On a roller conveyor, two moving bars centre the panels; each carries a comb and rides on two fixed 16 mm rods, 300 mm apart, in ball bushes 28 mm in diameter and 37 long. From the midpoint between the rods, the comb is held by M5 screws at -90 and 90, which enter 10 mm. Two M4 screws for the belt's clip pass right through the bar at 4.75 and 20.75. The belt pulls with up to 90 N, 35 mm below the rods' centreline, and the panel pushes back 67 mm above it. Conveyor wheels turn 22 mm above the rods' centreline. Yearly need: 120.

The bar must keep two bushes parallel and stay under the wheels. Square 6061 bar of 40 mm is sawn to 360 and needs only boring, drilling and tapping, which suits 120 a year.

Its top lies 20 mm above the rods' centreline, 2 below the wheels. The 40 mm width takes the whole 37 mm bush. The belt's pull and the panel's push together tip the bar with 90 x (35 + 67) = 9.2 N m, and the bushes' full length resists that.

The seats are bored to 28.04 mm, so the bushes can be bonded and settle on the rods instead of being forced out of line. That leaves 6 mm of metal above and below each bush, and 16 mm at the ends. The comb's M5 threads are 13 mm deep. The clip's holes are 4.5 mm and go right through.

The part in build123d (millimetres):

```python
"""Slider."""

from build123d import *

LOW = (Align.CENTER, Align.CENTER, Align.MIN)
CUT = Mode.SUBTRACT
PY = (0, 1, 0)
BOTH = (-1, 1)
PITCH = {2.5: 0.45, 3: 0.5, 4: 0.7, 5: 0.8, 6: 1, 8: 1.25, 10: 1.5, 12: 1.75, 16: 2}
CLEAR = {2.5: 2.9, 3: 3.4, 4: 4.5, 5: 5.5, 6: 6.6, 8: 9, 10: 11, 12: 13.5}
PLAY = 0.04


def outline(corners, plane=Plane.XY):
    """A polygon. A third number rounds that corner or, if negative, chamfers it."""
    points = []
    for before, corner, after in zip(corners[-1:] + corners[:-1], corners, corners[1:] + corners[:1]):
        here = Vector(corner[:2])
        if len(corner) > 2 and corner[2] < 0:
            points += [here - (Vector(other[:2]) - here).normalized() * corner[2] for other in (before, after)]
        else:
            points.append(here)
    with BuildSketch(plane) as sketch:
        Polygon(*[(p.X, p.Y) for p in points], align=None)
        for u, v, radius in (c for c in corners if len(c) > 2 and c[2] > 0):
            fillet(sketch.vertices().sort_by_distance((u, v, 0))[0], radius)
    return sketch.sketch


def rectangle(u0, u1, v0, v1, radius=0, plane=Plane.XY):
    return outline([(u0, v0, radius), (u1, v0, radius), (u1, v1, radius), (u0, v1, radius)], plane)


def block(x, y, z, radius=0, mode=Mode.ADD):
    """A box between the limits x, y and z, its upright edges rounded."""
    extrude(rectangle(*sorted(x), *sorted(y), radius, Plane.XY.offset(min(z))), abs(z[1] - z[0]), mode=mode)


def boss(points, way, d, length, mode=Mode.ADD):
    with Locations(*[Plane(p, z_dir=way).location for p in points]):
        Cylinder(d / 2, length, align=LOW, mode=mode)


def drill(points, way, d, depth):
    if points:
        boss(points, way, d, depth, CUT)


def tap(points, way, d, depth, run_out=3):
    """Blind threads, with the core hole `run_out` pitches deeper."""
    drill(points, way, d, depth)
    drill(points, way, round(d - PITCH[d], 2), depth + run_out * PITCH[d])


ROD_X = 150
SLIDER_L = 360
SLIDER_T = 40
SLIDER_H = 40
BUSH_D = 28
COMB_SCREWS = (-90, 90)
CLIP_SCREWS = (-8, 8)
PULLEY_D = 24
BELT_T = 1.5
BELT_X = PULLEY_D / 2 + BELT_T / 2
CLIP_HOLES = [(BELT_X + x, 0, 0) for x in CLIP_SCREWS]

with BuildPart() as slider:
    block((-SLIDER_L / 2, SLIDER_L / 2), (0, SLIDER_T), (-SLIDER_H / 2, SLIDER_H / 2))
    drill([(s * ROD_X, 0, 0) for s in BOTH], PY, BUSH_D + PLAY, SLIDER_T)
    tap([(x, 0, 0) for x in COMB_SCREWS], PY, 5, 13)
    drill(CLIP_HOLES, PY, CLEAR[4], SLIDER_T)

result = slider.part
```
